In a remote camera head, a level pan arm carries a curved bow from which the camera hangs. This part joins the two.

Datum: the arm's end face, on the axis of its bore. The bore is 30 mm across and 27 mm deep; an M6 screw comes down through the arm 14 mm inside the face. The bow's upper end is a flat foot, 32 × 20 mm, centred 21 mm outside the face with its top 16 mm below the axis. Seen from above, its long side is turned 34.3° clockwise from the direction into the arm. It has two M6 threads, 14 mm deep and 18 mm apart along that side.

About 30 kg hangs from the bow, 162 mm inward of the arm's face. Joint play would show in the picture. One per head, 30 a year.

The arm's bore asks for a round plug, so the part is turned from 6061-T6, then slotted and drilled on the mill. The spigot is 29.94 mm across and 26 mm long, with an M6 thread right across it for the arm's screw, which stops it from turning or sliding out. At its root 30 × 9.81 × 0.162 = 48 N m gives 18 MPa.

The body is 58 mm across and 42 mm long. Sixteen millimetres below the axis that still leaves a seat 48 mm wide, enough for the slanted foot, which spans about 38 × 35 mm.

The foot stands in a slot 20 mm wide and 13 mm deep, cut at 34.3°. Its sides take the sideways part of the load, which two screws in a row would hold poorly. A slot of 20.4 mm would leave 0.2 mm free on each side of the 20 mm foot, and the screws would hold it alone. So the slot is milled to the finished foot, so snug that the screws draw it in without play; barrel and bow then stay a pair. The screws come from above, with heads sunk 24 mm, so M6 × 30 reaches 9 mm into the bow.

The part in CadQuery (millimetres):

```python
"""Arm barrel. Plugs into the pan arm along +x; the bow stands in its slanted slot.

The origin is the middle of the body, on its axis, 21 mm outside the arm's end face; z points up.
"""

import math
import cadquery as cq

CLEAR = {3: 3.4, 4: 4.5, 5: 5.5, 6: 6.6, 8: 9, 10: 11, 12: 13.5}
CAP_HEAD = {3: 5.5, 4: 7, 5: 8.5, 6: 10, 8: 13, 10: 16, 12: 18}
RUN = 0.06
ARM_H = 46
ARM_END = -162
ARM_TOP = -4
BARREL_D, BARREL_L, BARREL_SPIGOT, BARREL_PIN_X = 58, 42, 30, -148
BARREL_X, BARREL_Z = ARM_END - BARREL_L / 2, ARM_TOP - ARM_H / 2
POST_Y = -125
BOW_T = 20
BOW_SCREW = 9
BOW_TURN = math.degrees(math.atan2(POST_Y, -BARREL_X))
BOW_TOP = BARREL_Z - 16
BOW_SINK = 24

half, seat, r = BARREL_L / 2, BOW_TOP - BARREL_Z, BARREL_D / 2
spigot_r = (BARREL_SPIGOT - RUN) / 2

barrel = (
    cq.Workplane("XY")
    .polyline([
        (-half, 0),
        (-half, r - 4),
        (-half + 4, r),
        (half - 1, r),
        (half, r - 1),
        (half, spigot_r),
        (half + 25, spigot_r),
        (half + 26, spigot_r - 1),
        (half + 26, 0),
    ])
    .close()
    .revolve(360, (0, 0, 0), (1, 0, 0))
)

# milled to the bow's finished foot, without play
slot = (
    cq.Workplane("XY", origin=(0, 0, seat - r))
    .transformed(rotate=(0, 0, BOW_TURN))
    .box(3 * r, BOW_T, r, centered=(True, True, False))
)
barrel = barrel.cut(slot)

top = cq.Workplane("XY", origin=(0, 0, r))
barrel = (
    barrel.copyWorkplane(top)
    .transformed(rotate=(0, 0, BOW_TURN))
    .pushPoints([(-BOW_SCREW, 0), (BOW_SCREW, 0)])
    .cboreHole(CLEAR[6], CAP_HEAD[6] + 1, BOW_SINK, depth=r - seat)
)
barrel = (
    barrel.copyWorkplane(top)
    .pushPoints([(BARREL_PIN_X - BARREL_X, 0)])
    .hole(6, 2 * r)
)

result = barrel
```
